A small electric actuator on a water cannon changes the spray pattern by moving a sleeve at the nozzle, and a straight link must carry its motion forward. The actuator's rod is 20 mm thick and ends in an M8 thread, 16 mm deep. Its end face, drawn back, lies 203 mm behind the flat lug of the sleeve, which has a 9 mm hole on the same axis for an M8 screw from the far side. On the way, the link passes through a 23 mm hole in the actuator's hood. It moves 30 mm back and forth at 6 mm/s, with 700 N at most in push or pull, in spray water. Someone may also grab it with 300 N. We build 60 cannons a year.

I make the link a plain round rod of 22 mm, from drawn 6061 bar that needs turning only at its ends. The diameter almost fills the 23 mm hole in the hood, so little water gets in, and it gives a broad shoulder against the 20 mm actuator rod.

One end has an M8 stud 12 mm long, which fits the actuator's thread without touching bottom. The other is tapped M8, 15 mm deep, for the screw through the lug. The length between the faces is 203 mm.

The weakest place is the relief behind the stud, 6.1 mm across. At 700 N it sees 24 MPa. A grab of 300 N at mid-length bends the rod with 15 N m, or about 15 MPa. Aluminium is enough for both and keeps weight off the barrel. Anodising protects the sliding surface from water.

CAD program (build123d, mm):

```python
"""Push rod."""

import math
from build123d import *

PITCH = {3: 0.5, 4: 0.7, 5: 0.8, 6: 1, 8: 1.25, 10: 1.5, 12: 1.75, 16: 2}
SLEEVE_S = (488, 600)
LINK_T = 15
ROD_S = 270
UP = (Align.CENTER, Align.CENTER, Align.MIN)


def outline(*points, plane=Plane.XY):
    """A closed sketch through (x, y); a third number rounds that corner, or chamfers it if negative."""
    ring = []
    for before, here, after in zip(points[-1:] + points[:-1], points, points[1:] + points[:1]):
        corner, size = Vector(*here[:2]), here[2] if len(here) > 2 else 0
        a, b = (Vector(*before[:2]) - corner).normalized(), (Vector(*after[:2]) - corner).normalized()
        half = math.radians(a.get_angle(b)) / 2
        back = size / math.tan(half) if size > 0 else -size
        crown = corner + (a + b).normalized() * (size / math.sin(half) - size) if size > 0 else None
        ring.append((corner + a * back, crown, corner + b * back))
    with BuildSketch(plane) as sketch:
        with BuildLine():
            for (start, crown, end), following in zip(ring, ring[1:] + ring[:1]):
                if crown is not None:
                    ThreePointArc(start, crown, end)
                elif start != end:
                    Line(start, end)
                if (following[0] - end).length > 1e-6:
                    Line(end, following[0])
        make_face()
    return sketch.sketch


def section(*points, zero=0):
    """The half section of a round piece through (diameter, z); a third number chamfers that corner, or rounds it if negative."""
    return outline(*[(p[0] / 2, p[1] - zero, *[-size for size in p[2:]]) for p in points], plane=Plane.XZ)


def thread_end(d, pitch, shoulder, end):
    """Points of a section from a shoulder to the end of an outside thread, with its relief."""
    way, root, relief = math.copysign(1, end - shoulder), round(d - 1.5 * pitch, 1), math.ceil(2 * pitch)
    return (root, shoulder), (root, shoulder + way * relief), (d, shoulder + way * relief), (d, end, round(0.7 * pitch, 1))


def drill(points, d, depth=None, plane=Plane.XY):
    """Holes at points of a plane: right through, or blind against its normal."""
    with Locations(*[plane.location * Pos(x, y, 0 if depth is None else -depth) for x, y in points]):
        Cylinder(d / 2, 4000 if depth is None else depth, align=Align.CENTER if depth is None else UP, mode=Mode.SUBTRACT)


def tap(points, m, depth, plane=Plane.XY):
    """Blind tapped holes, with the core hole two pitches deeper."""
    drill(points, m, depth, plane)
    drill(points, round(m - PITCH[m], 1), depth + 2 * PITCH[m], plane)


length = SLEEVE_S[0] - LINK_T - ROD_S
with BuildPart() as rod:
    revolve(section((0, -12), *thread_end(8, 1.25, 0, -12)[::-1], (22, 0, 1), (22, length, 1), (0, length)), Axis.Z)
    tap([(0, 0)], 8, 15, Plane.XY.offset(length))

result = rod.part
```
